An energy chain, 100 wide and 2 kg/m, rolls out along the top of a sliding boom and needs a flat bed. Measure along the boom from the two M6 screws that hold the chain's end, 20 to each side of its middle. As the boom travels, the chain lies flat up to a point between 920 and 2,670. A power cable of 10 mm, a 5 mm lead and an 8 mm air tube have to run the same way and must not be rolled on; they lie up to 45 to one side of the chain's middle. On that side, 105 from the middle, a plate edge stands 54 above the boom's top. Grinding dust settles everywhere. One for each of 20 machines a year.

Chain and cables want the same strip of the boom, so I stack them. A channel stands on its legs: the chain rolls on its back, and the cables run underneath, out of the dust.

It is folded from 6 mm plate in S235, 120 wide and 57 high outside, as no stock channel has this size, and welded to the boom. The back is 10 mm wider than the chain on each side. The bends, 6 mm inside and 12 outside, are drawn sharp; they leave 96 mm of the back flat, and under the chain's edges it falls by only 0.2 mm. At 57 high the bed lies 3 mm above the plate edge beside it, so a chain that wanders doesn't rub there. The space below is 108 × 51, enough for the three lines.

The 6 mm back holds six turns of M6 thread, so the chain's end is screwed straight into it, 40 from the channel's end. The length of 2,800 carries the chain to its farthest point with 90 mm to spare.

The part in FreeCAD (millimetres):

```python
"""Chain trough, drawn upside down: its back lies on y = 0 and its legs point to +y.

z runs along the boom from the channel's end, 40 before the chain's screws.
trough_from, trough_to and boom_chain_foot_y count from the boom's own zero, 860 beyond the screws.
"""

import FreeCAD as App
import Part
from FreeCAD import Vector

trough_w = 120
trough_h = 57
trough_t = 6
trough_from = -900
trough_to = 1900
boom_chain_foot_y = -830
chain_hole_at = 20


def channel(w, h, t, length):
    """Lies on its web, along z."""
    outer = Part.makeBox(w, h, length, Vector(-w / 2, 0, 0))
    inner = Part.makeBox(w - 2 * t, h - t, length, Vector(-w / 2 + t, t, 0))
    return outer.cut(inner)


trough = channel(trough_w, trough_h, trough_t, trough_to - trough_from)

hole_z = boom_chain_foot_y - 30 - trough_from
holes = [
    Part.makeCylinder(6 / 2, trough_t, Vector(x, 0, hole_z), Vector(0, 1, 0))
    for x in (-chain_hole_at, chain_hole_at)
]

result = trough.cut(holes).removeSplitter()
Part.show(result)
```
